This part joins a drone's motor to the end of its arm and houses the speed controller. Take the point where the arm's axis crosses the motor's as the origin. The arm is a 25 mm aluminium tube that ends 47 mm short of it, with a 3.2 mm hole in its underside at 70 mm. The motor is 71 mm across, its base sits 12 mm above the arm's axis, and it has four M4 threads on a 25 mm circle, at 45 degrees to the arm's axis. Its three 2.5 mm leads come down through a 10 mm hole, 24 mm toward the frame; a rubber plug seals them into a 10 mm hole in this part, right below.

The controller measures 38 x 32 x 13 mm and rides on a separate flat lid below, with a 1 mm thermal pad; the lid must lower with the leads still plugged in. Power and signal wires arrive through the tube, and pass into the housing through a flanged rubber sleeve that fits a 12 mm hole. Thrust is 40 N upward, torque 1.2 N m. Rotors must stay upright. Rain gets everywhere. Quantity: 240 a year.

Thrust puts 40 N x 87 mm = 3.5 N m on the arm at the socket's mouth, and the socket has to grip a thin tube without slipping. That asks for metal with good threads, so I mill it from 6061-T6 and anodise it; 240 a year doesn't justify a casting die.

The socket is 40 mm deep and bored 25.1 mm in a 33 mm sleeve, leaving almost 4 mm of wall. A 1.5 mm slit and four M3 screws in flat side lugs close it on the tube. A fifth M3 screw enters the arm's hole from below and clocks the rotor upright.

The pot is 71 mm across, like the motor, with a 2.5 mm wall. Its ceiling is 3 mm thick, and 5 mm under the motor's seat, where the four M4 screws bear. The pocket is 20 mm deep, so 6 mm stays free above controller and pad for the leads. A 12 mm hole brings in the arm's wires, and three lobes inside the wall take the lid's M3 screws.

CAD program (CadQuery, mm):

```python
"""Motor mount."""

import math
import cadquery as cq

SIDES = (1, -1)
M3_HOLE = 3.4
M4_HOLE = 4.5
MOTOR_R = 520
ARM_IN = 96
ARM_L = 377
MOTOR_D = 71
MOTOR_Z = 12
MOTOR_PCD = 25
POT_TOP, POT_BOTTOM, POT_BEVEL, POT_ROOM_R, POT_CEILING, POT_BOSS_D = 10, -13, 3, 33, 7, 34
NECK_X, NECK_W, NECK_FILLET = -42, 46, 12
SLEEVE_X, SLEEVE_D, SLEEVE_BORE, SLEEVE_FILLET = -87, 33, 25.1, 5.5
SLEEVE_FLOOR = ARM_IN + ARM_L - MOTOR_R
LEAD_IN = 0.5
SEAT_D, LUG_H, LUG_SEAT, LUG_Y, LUG_X = 6, 14, 5, 19, (-78, -65)
SLIT_W, SLIT_END = 1.5, -53
KEY_X, KEY_SEAT = -70, -16  # the screw that clocks the mount on its arm
FEED_D = 12
PHASE_X = -24
PHASE_D = 10
LID_SCREW_R = 31
LOBE_R = 4
LOBE_FILLET = 4.5
LOBE_THREAD = 9


def pegs(points, z, d, length):
    return cq.Workplane("XY", origin=(0, 0, z)).pushPoints(points).circle(d / 2).extrude(length)


def drilled(d, depth):
    """A blind hole that ends in a drill's point."""
    return (
        cq.Workplane("XZ")
        .polyline([(0, 0), (d / 2, 0), (d / 2, depth), (0, depth + 0.3 * d)])
        .close()
        .revolve(360, (0, 0), (0, 1))
    )


def polar(r, angle):
    return r * math.cos(math.radians(angle)), r * math.sin(math.radians(angle))


MOTOR_SCREWS = [polar(MOTOR_PCD / 2, a) for a in range(45, 360, 90)]
MOUNT_LID_SCREWS = [polar(LID_SCREW_R, a) for a in range(0, 360, 120)]
LUG_SCREWS = [(x, s * LUG_Y) for x in LUG_X for s in SIDES]


def mount_pot():
    height = POT_TOP - POT_BOTTOM
    neck = cq.Workplane("XY", origin=(NECK_X, 0, POT_BOTTOM)).box(
        -NECK_X, NECK_W, height, centered=(False, True, False)
    )
    return (
        cq.Workplane("XY", origin=(0, 0, POT_BOTTOM))
        .circle(MOTOR_D / 2)
        .extrude(height)
        .union(neck)
        .edges("|Z")
        .filter(lambda e: NECK_X + 1 < e.Center().x < 0)
        .fillet(NECK_FILLET)
        .faces(">Z")
        .edges("not <X")
        .chamfer(POT_BEVEL)
    )


def mount_sleeve():
    length = NECK_X - SLEEVE_X
    lugs = cq.Workplane("YZ", origin=(SLEEVE_X, 0, 0)).rect(NECK_W, LUG_H).extrude(length)
    return (
        cq.Workplane("YZ", origin=(SLEEVE_X, 0, 0))
        .circle(SLEEVE_D / 2)
        .extrude(length)
        .union(lugs)
        .edges("|X")
        .filter(lambda e: abs(e.Center().y) < NECK_W / 2 - 1 and abs(e.Center().z) > 1)
        .fillet(SLEEVE_FILLET)
    )


def mount_room():
    height = POT_CEILING - POT_BOTTOM
    return (
        cq.Workplane("XY", origin=(0, 0, POT_BOTTOM))
        .circle(POT_ROOM_R)
        .extrude(height)
        .polarArray(LID_SCREW_R, 0, 360, 3)
        .circle(LOBE_R)
        .cutBlind(height)
        .edges("|Z")
        .filter(lambda e: abs(math.hypot(e.Center().x, e.Center().y) - POT_ROOM_R) < 0.01)
        .fillet(LOBE_FILLET)
    )


mount = (
    mount_pot()
    .union(pegs([(0, 0)], POT_TOP, POT_BOSS_D, MOTOR_Z - POT_TOP))
    .union(mount_sleeve())
)

# the sleeve runs out into the neck
for z, s in ((POT_TOP, 1), (POT_BOTTOM, -1)):
    mount = mount.cut(
        cq.Workplane("XZ")
        .polyline([(NECK_X, z), (NECK_X, z + s * 8), (NECK_X - 8, z + s * 8)])
        .close()
        .extrude(NECK_W, both=True)
    )

mount = mount.cut(mount_room())

# the arm's bore with its lead-in, and the feed into the room
arm_bore = (
    cq.Workplane("XY")
    .polyline([
        (SLEEVE_X, 0),
        (SLEEVE_X, SLEEVE_BORE / 2 + LEAD_IN),
        (SLEEVE_X + LEAD_IN, SLEEVE_BORE / 2),
        (SLEEVE_FLOOR, SLEEVE_BORE / 2),
        (SLEEVE_FLOOR, FEED_D / 2),
        (SLEEVE_FLOOR + 20, FEED_D / 2),
        (SLEEVE_FLOOR + 20, 0),
    ])
    .close()
    .revolve(360, (0, 0), (1, 0))
)
slit = cq.Workplane("XY", origin=(SLEEVE_X, 0, 0)).box(
    SLIT_END - SLEEVE_X, NECK_W, SLIT_W, centered=(False, True, True)
)

mount = (
    mount.cut(arm_bore)
    .cut(slit)
    .cut(pegs(LUG_SCREWS, LUG_SEAT, SEAT_D, SLEEVE_D))
    .cut(pegs(LUG_SCREWS, 0, M3_HOLE, LUG_SEAT))
    .cut(pegs(LUG_SCREWS, 0, 3, -SLEEVE_D))  # M3
    .cut(pegs([(KEY_X, 0)], KEY_SEAT, SEAT_D, -1))
    .cut(pegs([(KEY_X, 0)], 0, 3, -SLEEVE_D))  # M3
    .cut(pegs(MOTOR_SCREWS, MOTOR_Z, M4_HOLE, -MOTOR_Z))
    .cut(pegs([(PHASE_X, 0)], MOTOR_Z, PHASE_D, POT_CEILING - MOTOR_Z))
)
for x, y in MOUNT_LID_SCREWS:
    mount = mount.cut(drilled(3, LOBE_THREAD).translate((x, y, POT_BOTTOM)))  # M3

result = mount
```
